A reception robot's front castor must rise 12.5 mm on ramps, and this arm carries it. Measure from the pivot, a level 10 mm pin between fork cheeks 44.4 mm apart, with two flanged plastic bushes (12 mm outside, 10 long, flanges 1 thick). The castor's swivel axis is 144 mm outboard and its 60 mm square top plate lies 10 mm below the pivot, with M6 bolts on a 48 mm square; its wheel trails by 23 mm in any direction. At 86 mm a 22 mm coil spring pushes down, its lower end 2 mm below the pivot, round a fixed 10 mm stem whose 16 mm shoulder, 6.2 mm above the pivot, ends the rise. At 60 mm an adjustable rubber rest with an M8 stud stops it downward. Design for the castor's limit of 392 N. Yearly need: 60.

With the arm against the stem's shoulder, 392 N acts up to 144 + 23 − 86 = 81 mm beyond it: 32 N m. The arm is milled from aluminium, 20 mm thick, as pocket and cross bore must lie true to each other.

The spring sits in a pocket 24 mm across and 12 deep. That leaves two walls of 9 x 20 mm beside it, and these alone keep the stress near 27 MPa. The pocket's floor, 8 mm thick, meets the shoulder. Its 12.5 mm hole leaves the stem room while the arm tilts by 5°.

At the pivot the arm is 42 mm wide, so the two flanges leave 0.4 mm of play in the fork. The 12 mm bore has 4 mm of metal above and below. Outboard the arm widens to a 64 mm pad over the castor's plate. The holes for castor bolts and rest are threaded, so no nuts are needed above.

CAD program (build123d, mm):

```python
"""Castor arm. Its spring holds it down on a rubber rest, which is screwed out until the castor just touches a level floor, then a third of a turn back, and locked.
The castor then carries 34 N. That grows to 102 N in the first 2 of rise, as the rubber lets go, and to 118 N at the stop. The foot of a 1:12 ramp asks 11.3."""

from build123d import *

CASTOR_X = (160, 115)
PIVOT_X = 16
BUSH = (12, 10, 18, 1)
SWING_W = 42
SWING_T = 20
SWING_PAD = 64
SWING_ROUND = 8
SPRING_X, SPRING_SEAT, SPRING_HOLE = 102, (24, 12), 12.5
REST_X = 76
REST_STUD = (8, 20)
CASTOR_BOLTS = 48
DOWN = (Align.CENTER, Align.CENTER, Align.MAX)
CUT = Mode.SUBTRACT


def grid(wide, high):
    return [(u * wide / 2, v * high / 2) for u in (-1, 1) for v in (-1, 1)]


def drill(places, d, depth):
    """Holes that go down from each place, in the piece that is being built."""
    with Locations(*places):
        Cylinder(d / 2, depth, align=DOWN, mode=CUT)


def turned(outline):
    """Half a section (r, z), revolved about z."""
    with BuildPart() as p:
        with BuildSketch(Plane.XZ):
            with BuildLine():
                Polyline(*outline, close=True)
            make_face()
        revolve(axis=Axis.Z)
    return p.part


SWING_L, SPRING_REACH, REST_REACH = (x - PIVOT_X for x in (CASTOR_X[0], SPRING_X, REST_X))
SWING_BOLTS = [(SWING_L + u, v) for u, v in grid(CASTOR_BOLTS, CASTOR_BOLTS)]


def swing_outline():
    pad, neck = SWING_PAD / 2, SWING_W / 2
    half = [(-SWING_T / 2, -neck), (SWING_L - 2 * pad + neck, -neck), (SWING_L - pad, -pad), (SWING_L + pad, -pad)]
    with BuildSketch() as s:
        Polygon(*half, *[(x, -y) for x, y in half[::-1]], align=None)
        fillet([corner for corner in s.vertices() if corner.X > 0], SWING_ROUND)
    return s.sketch


bush, side = BUSH[0] / 2, SWING_W / 2
with BuildPart() as p:
    extrude(swing_outline(), amount=SWING_T / 2, both=True)
    with Locations(Rot(90, 0, 0)):
        add(turned([(0, -side), (bush + 0.5, -side), (bush, 0.5 - side), (bush, side - 0.5), (bush + 0.5, side), (0, side)]), mode=CUT)
    drill([(SPRING_REACH, 0, SWING_T / 2)], *SPRING_SEAT)
    for spots, d in (([(SPRING_REACH, 0)], SPRING_HOLE), ([(REST_REACH, 0)], REST_STUD[0]), (SWING_BOLTS, 6)):
        drill([(*at, SWING_T / 2) for at in spots], d, SWING_T)

result = p.part
```
